The left side of a thermal cycler's case is a separate panel through which cooling air enters and leaves.

Datum: X outward from the centre plane, Y back from the front face, Z up from the bench.

- **Top cover:** ends at X 109. Its outline, which the panel continues, rises to Z 98 in front, slopes at 30 degrees to Y 161, Z 191, and runs level to Y 328. Tapping screws, 3.5 x 13, come from inside at Y/Z 20/98, 120/156, 205/181 and 295/181. The seam is sealed against spills.
- **Tray:** rim at Z 53, outer face at X 128. The same size of screw comes from below at X 120, Y 45, 175 and 320.
- **Air duct:** steel edges at X 108.5, along Z 127 and up Y 190. Exhaust leaves above and behind them, intake enters below. Each needs 2,000 mm², in slots under 4 mm wide, and they must not mix.

It sees hands and 70% ethanol, but no working load. Yearly need: 3,000.

Two air streams pass through one visible skin, so slots and baffles decide the shape. I mould it in PC-ABS V0 as a shell 18.8 mm deep with 2.5 mm walls. The mould opens sideways, so the slots lie in its draw. One slide, drawn downward, forms the lower seam and the three bosses for the tray's screws.

The slots are 3.5 mm wide at 7 mm pitch, in two banks of 21. The lower bank gives 21 x 3.5 x 34 = 2,500 mm² of intake. Of the upper bank, 19 slots lie behind the upright baffle and give 19 x 3.5 x 39 = 2,590 mm² of exhaust. Two 1.5 mm ribs run from the wall to the open side, next to the duct's edges, and keep the streams apart.

The four bosses for the cover's screws stand 0.2 mm proud of the rim. They seat first and leave that gap for silicone sealant. Their pilots stop 2.7 mm short of the outer face, so no screw shows.

CAD program (build123d, mm):

```python
"""Left panel."""

import math
from build123d import *

sin, cos, tan = (lambda a, f=f: f(math.radians(a)) for f in (math.sin, math.cos, math.tan))
WALL = 2.5
DRAFT = 1
BIG_BOSS = 7.4
BIG_PILOT = 2.8
WIDTH, FRONT, BACK, TOP, EDGE_R = 256, -165, 163, 191, 3
SEAM = 53
CREST, SLOPE = -4, 30
BROW = TOP - (CREST - FRONT) * tan(SLOPE)
COVER_X = 109
PANEL_X = COVER_X + 0.2
PANEL_DEPTH = WIDTH / 2 - PANEL_X
VENT_W, VENT_PITCH, VENTS, VENT_Y = 3.5, 7, 21, 83
VENT_BANKS = ((63, 97), (131, 170))
LUG_DEPTH = 10
LUGS = [(y, TOP - LUG_DEPTH) for y in (40, 130)] + [(y, BROW + (y - FRONT) * tan(SLOPE) - LUG_DEPTH / cos(SLOPE)) for y in (-145, -45)]
CASE_X, CASE_YS, CASE_BOSS_H = 120, (-120, 10, 155), 12  # screws from below
DUCT_Z = 128


def peg(d, h, draft=0.5):
    """A drafted boss or core pin, d across at its root on z = 0; a negative h hangs it."""
    return Solid.make_cone(d / 2, d / 2 - abs(h) * tan(draft), abs(h), Plane((0, 0, 0), z_dir=(0, 0, h)))


def slab(length, width, h, r=0, draft=0):
    """A block with its root on z = 0; a negative h hangs it."""
    with BuildPart() as block:
        with BuildSketch():
            RectangleRounded(length, width, r) if r else Rectangle(length, width)
        extrude(amount=abs(h), taper=draft)
    return block.part if h > 0 else block.part.mirror(Plane.XY)


def skyline(inset=0):
    """The upper housing from the side; it runs on below the seam."""
    with BuildSketch() as side:
        Polygon((FRONT + inset, inset - 10), (BACK - inset, inset - 10), (BACK - inset, TOP - inset), (CREST + inset * tan(SLOPE / 2), TOP - inset),
                (FRONT + inset, BROW - inset * tan(45 - SLOPE / 2)), align=None)
        fillet([v for v in side.vertices() if v.Y > SEAM], EDGE_R + 1.5 - inset)
    return side.sketch


def panel_body(inset=0):
    with BuildPart() as body:
        extrude(skyline(inset), PANEL_DEPTH - inset, taper=DRAFT)
        fillet(body.edges().group_by(Axis.Z)[-1], EDGE_R - inset)
    return body.part


def make_right_panel():
    """The left panel's mirror image. It lies on its rim: X runs back from the brief's Y 165, Y up from the bench and Z outward from the brief's X 109.2. In the mirrored result, outward is -Z."""
    inside, axis = PANEL_DEPTH - WALL, CASE_X - PANEL_X
    baffle = VENT_Y - (VENTS / 2 - 2) * VENT_PITCH
    with BuildPart() as panel:
        add(panel_body())
        add(panel_body(WALL), mode=Mode.SUBTRACT)
        split(bisect_by=Plane.ZX.offset(SEAM))
        with BuildSketch():
            for low, high in VENT_BANKS:
                with Locations((VENT_Y, (low + high) / 2)), GridLocations(VENT_PITCH, 0, VENTS, 1):
                    Rectangle(VENT_W, high - low)
        extrude(amount=PANEL_DEPTH, mode=Mode.SUBTRACT)
        with Locations(((baffle + BACK) / 2 - 1, DUCT_Z - 1, inside + 0.5)):  # baffles keep exhaust from intake
            add(slab(BACK - baffle, 1.5, -inside - 0.5, draft=0.5))
        with Locations((baffle, (DUCT_Z + TOP) / 2 - 1.5, inside + 0.5)):
            add(slab(1.5, TOP - DUCT_Z, -inside - 0.5, draft=0.5))
        with Locations(*[(y, z, inside) for y, z in LUGS]):
            add(peg(BIG_BOSS, COVER_X - PANEL_X - inside))
        with Locations(*[(y, z, COVER_X - PANEL_X) for y, z in LUGS]):
            add(peg(BIG_PILOT, inside), mode=Mode.SUBTRACT)
        for y in CASE_YS:
            with Locations(Location((y, SEAM + CASE_BOSS_H, axis), (90, 0, 0))):
                add(peg(BIG_BOSS, CASE_BOSS_H))
                with Locations((0, (inside - axis + 1) / 2)):
                    add(slab(1.6, inside - axis + 1, CASE_BOSS_H, draft=0.5))
                with Locations((0, 0, CASE_BOSS_H)):
                    add(peg(BIG_PILOT, -CASE_BOSS_H), mode=Mode.SUBTRACT)
    return panel.part


result = make_right_panel().mirror(Plane.XY)
```
